A ceiling fan hangs by a ball in the opening of its canopy, and this part must stop the ball from turning about the vertical axis while letting it swing. It lies on the canopy's floor, which is flat between radii of 25.7 and 34.2 mm from that axis, and is held by two M3 screws from below at a radius of 29.5 mm, 62 degrees to either side of the ball's groove. The ball has a radius of 28 mm, with its centre 13.4 mm above the floor's upper face. Its groove is about 6.6 mm wide and 3.5 mm deep. Motor torque is at most 1.1 Nm, in both directions, in a dry room; 50,000 are needed a year.

The part has to reach inward into the groove and stay clear of the ball everywhere else. I stamp it from 2 mm DC01 steel and zinc plate it; the thickness gives the M3 screws four turns of thread, so no nuts are needed.

The body is an arc between radii of 26.2 and 34.2 mm, which stays on the flat floor. At the plate's upper face the ball has a radius of 25.6 mm, so the arc clears it by about 0.6 mm.

A tongue 4.5 mm wide reaches in to a radius of 22.5 mm. It enters the groove by 2 to 3 mm and keeps about 1 mm on each side, so the ball can swing without jamming. At 1.1 Nm it takes about 47 N, which is little for a section of 4.5 x 2 mm. Its corners are rounded by 1 mm.

CAD program (CadQuery, mm):

```python
"""Locking plate."""

import math

import cadquery as cq

FLOOR_HOLE_R = 29.5
FLOOR_HOLE_ANGLE = 62
LOCK_T, LOCK_R0, LOCK_R1 = 2, 26.2, 34.2
TONGUE_W = 4.5
TONGUE_TIP = 22.5


def polar(r, angle):
    a = math.radians(angle)
    return (r * math.cos(a), r * math.sin(a))


LOCK_SCREWS = [polar(FLOOR_HOLE_R, s * FLOOR_HOLE_ANGLE) for s in (-1, 1)]
END_ANGLE = FLOOR_HOLE_ANGLE + 3

# Arc-shaped slot with round ends
plate = (
    cq.Workplane("XY")
    .moveTo(*polar(LOCK_R1, -END_ANGLE))
    .threePointArc((LOCK_R1, 0), polar(LOCK_R1, END_ANGLE))
    .tangentArcPoint(polar(LOCK_R0, END_ANGLE), relative=False)
    .threePointArc((LOCK_R0, 0), polar(LOCK_R0, -END_ANGLE))
    .tangentArcPoint(polar(LOCK_R1, -END_ANGLE), relative=False)
    .close()
    .extrude(LOCK_T)
)

tongue = (
    cq.Workplane("XY")
    .box(8, TONGUE_W, LOCK_T, centered=(False, True, False))
    .edges("|Z")
    .fillet(1)
    .translate((TONGUE_TIP, 0, 0))
)

screw_holes = cq.Workplane("XY").pushPoints(LOCK_SCREWS).circle(3 / 2).extrude(LOCK_T)  # M3

result = plate.union(tongue).cut(screw_holes)
```
